Three million of these sheets a year make the 75 mm iron stacks of an eight-pole servo motor, 150 to a stack, with the field changing at up to 313 Hz. About the motor's axis, the stack is held in an 86 H7 aluminium bore, surrounds a 49 mm rotor, and carries twelve coils, each wound on its own tooth by a needle that needs 2.2 mm of free slot mouth inside a 0.5 mm lining. A 4 mm radial dowel at 180 degrees reaches in to a radius of 41.7 mm and takes 350 N, and end insulators have 2 mm pegs on an 80 mm circle at 30, 120, 240 and 330 degrees; the first tooth stands at 0 degrees.

Sheets of 0.5 mm M400-50A keep eddy losses down, and a progressive die suits the number. The strip comes with bonding varnish, so baking makes the stack without welds or rivets.

The outside is 86.1 ±0.05 mm, which leaves at least 0.015 mm of grip in the largest bore. The 50.4 mm inner bore gives a 0.7 mm air gap.

Teeth are 6.6 mm wide. The ring behind the slots is at least 3.8 mm, more than half a tooth, because each tooth's flux splits two ways. Slot mouths are 3.2 mm, which is the needle's 2.2 mm and two linings. Each slot's floor stands square to the teeth beside it, so the coils lie flat.

The dowel's notch, 4.1 mm wide, and the 2.3 mm peg holes all sit behind teeth, where the iron is deepest.

The model, in CadQuery:

```python
"""Stator lamination."""

import math
import cadquery as cq

SHEET = 0.5
STATOR_D = 86
STATOR_BORE = 50.4
SHRINK_GRIP = 0.1
KEY_D = 4
KEY_IN = 1.3
KEY_PLAY = 0.1
TEETH, TOOTH_W, SLOT_TOP, SLOT_FLOOR, SLOT_GAP, SLOT_R, TIP_R, FLOOR_R = 12, 6.6, 26.6, 38.3, 3.2, 0.8, 0.3, 12  # the floor stands square to each tooth
HALF_PITCH = 180 / TEETH
PEG_CIRCLE = 80
PEG_HOLE = 2.3
PEG_ANGLES = (30, 120, 240, 330)


def tan(degrees):
    return math.tan(math.radians(degrees))


def polar(radius, degrees):
    return radius * math.cos(math.radians(degrees)), radius * math.sin(math.radians(degrees))


PEG_HOLES = [polar(PEG_CIRCLE / 2, a) for a in PEG_ANGLES]


def outline(corners):
    """A sketch through corners (x, y) or (x, y, radius)."""
    points = [c[:2] for c in corners]
    sketch = cq.Sketch().polygon([*points, points[0]])
    for x, y, radius in (c for c in corners if len(c) > 2):
        sketch = sketch.reset().vertices(cq.selectors.NearestToPointSelector((x, y, 0))).fillet(radius)
    return sketch.reset()


def turn_point(place, degrees):
    x, y = place
    c, s = polar(1, degrees)
    return x * c - y * s, x * s + y * c


def slot_corners():
    """One slot, on the x axis, from one side of its mouth round to the other."""
    reach, flank, lean = STATOR_BORE / 2 - 1, TOOTH_W / 2, math.cos(math.radians(HALF_PITCH))
    half = [
        (reach, SLOT_GAP / 2),
        (SLOT_TOP, SLOT_GAP / 2, TIP_R),
        (SLOT_TOP, SLOT_TOP * tan(HALF_PITCH) - flank / lean, SLOT_R),
        (*turn_point((SLOT_FLOOR, -flank), HALF_PITCH), SLOT_R),
    ]
    return [*half, (SLOT_FLOOR / lean, 0, FLOOR_R), *((x, -y, *r) for x, y, *r in half[::-1])]


sheet = (
    cq.Workplane("XY")
    .circle((STATOR_D + SHRINK_GRIP) / 2)
    .circle(STATOR_BORE / 2)
    .pushPoints(PEG_HOLES)
    .circle(PEG_HOLE / 2)
    .extrude(SHEET)
)

slot = cq.Workplane("XY").placeSketch(outline(slot_corners())).extrude(SHEET)
for i in range(TEETH):
    sheet = sheet.cut(slot.rotate((0, 0, 0), (0, 0, 1), HALF_PITCH + i * 360 / TEETH))

keyway = (
    cq.Workplane("XY")
    .box(2 * (KEY_IN + 2 * KEY_PLAY), KEY_D + KEY_PLAY, SHEET, centered=(True, True, False))
    .edges("|Z")
    .fillet(0.3)
    .translate((-STATOR_D / 2, 0, 0))
)

result = sheet.cut(keyway)
```
